A potted switch is clamped to a rail on an air cylinder by one M3 screw at its end. Something must lie between the two, close the switch's open underside and stop it from twisting when its lead is tugged.

Measure along the rail from the screw's axis, and up from the rail's face. The rail is 8 mm wide, with edges rounded 0.3 mm, and stands 3 mm above a floor 22.4 mm wide. The switch's underside runs from -3.4 to 25.6 mm and is 13.2 mm wide. Its opening runs from 4.8 to 24.4 mm and is 10.8 mm wide, and the resin in it lies 0.7 mm deep.

The M3 x 6 screw passes the switch's 1.7 mm tab, your part and a 1 mm rail lip, and should fill a 1.8 mm nut. It clamps with about 800 N. Up to 60 °C. We use 4,000 a year.

The screw settles the thickness: 6 - 1.7 - 1 - 1.8 leaves 1.5 mm, so the plate is 1.5 mm and follows the switch's outline.

One screw cannot stop twisting, so shape does. Below, two ribs 27 mm long straddle the 8 mm rail with 0.15 mm of play on each side. They are 2 mm deep and stay 1 mm off the floor. Above, a cross key 10.5 mm wide enters the switch's opening 21.6 mm from the screw, where it has a long lever. It is 0.6 mm high and clears the resin by 0.1 mm.

A clamped plastic plate must not creep much when warm, so I choose PBT with 30% glass. Plate, ribs and key draw up or down with 1 degree of draft, so an open-and-shut mould makes it. Rib roots are rounded 0.3 mm, and the screw has a 3.4 mm hole.

CAD program (CadQuery, mm):

```python
"""Switch spacer. Lies under the switch and straddles the rail; z = 0 on the rail, and the screw's axis is at x = -3.6."""

import cadquery as cq

RAIL_W = 8
SECTION_R = 0.3
DRAFT = 1
CASE_L = 22
CASE_W = 13.2
CASE_WALL = 1.2
CASE_R = 1
ROOM_W = CASE_W - 2 * CASE_WALL
TAB_L = 7
TAB_HOLE = 3.4
TAB_HOLE_X = -3.6
SHOE_T, SHOE_RIB, SHOE_RIB_H, SHOE_PLAY, KEY_X, KEY_H = 1.5, 1, 2, 0.3, 18, 0.6


def case_plan():
    return (
        cq.Sketch()
        .push([((CASE_L - TAB_L) / 2, 0)])
        .rect(CASE_L + TAB_L, CASE_W)
        .reset()
        .vertices()
        .fillet(CASE_R)
    )


ribs = (
    cq.Workplane("XY")
    .center((CASE_L - TAB_L) / 2, 0)
    .rarray(1, RAIL_W + SHOE_RIB + SHOE_PLAY, 1, 2)
    .rect(CASE_L + TAB_L - 2 * CASE_R, SHOE_RIB)
    .extrude(SHOE_RIB_H, taper=DRAFT)
    .mirror("XY")
)

# a key that enters the case and keeps it in line
key = (
    cq.Workplane("XY", origin=(KEY_X, 0, SHOE_T))
    .rect(SHOE_RIB, ROOM_W - SHOE_PLAY)
    .extrude(KEY_H, taper=DRAFT)
)

# the roots of the ribs, inside the outline of the underside
rib_roots = cq.selectors.BoxSelector(
    (-TAB_L + CASE_R / 2, -(CASE_W - CASE_R) / 2, -SECTION_R),
    (CASE_L - CASE_R / 2, (CASE_W - CASE_R) / 2, SECTION_R),
)

spacer = (
    cq.Workplane("XY")
    .placeSketch(case_plan())
    .extrude(SHOE_T, taper=DRAFT)
    .union(ribs)
    .union(key)
    .edges(rib_roots)
    .fillet(SECTION_R)
)

screw_hole = cq.Workplane("XY", origin=(TAB_HOLE_X, 0, 0)).circle(TAB_HOLE / 2).extrude(2 * SHOE_T, both=True)

result = spacer.cut(screw_hole)
```
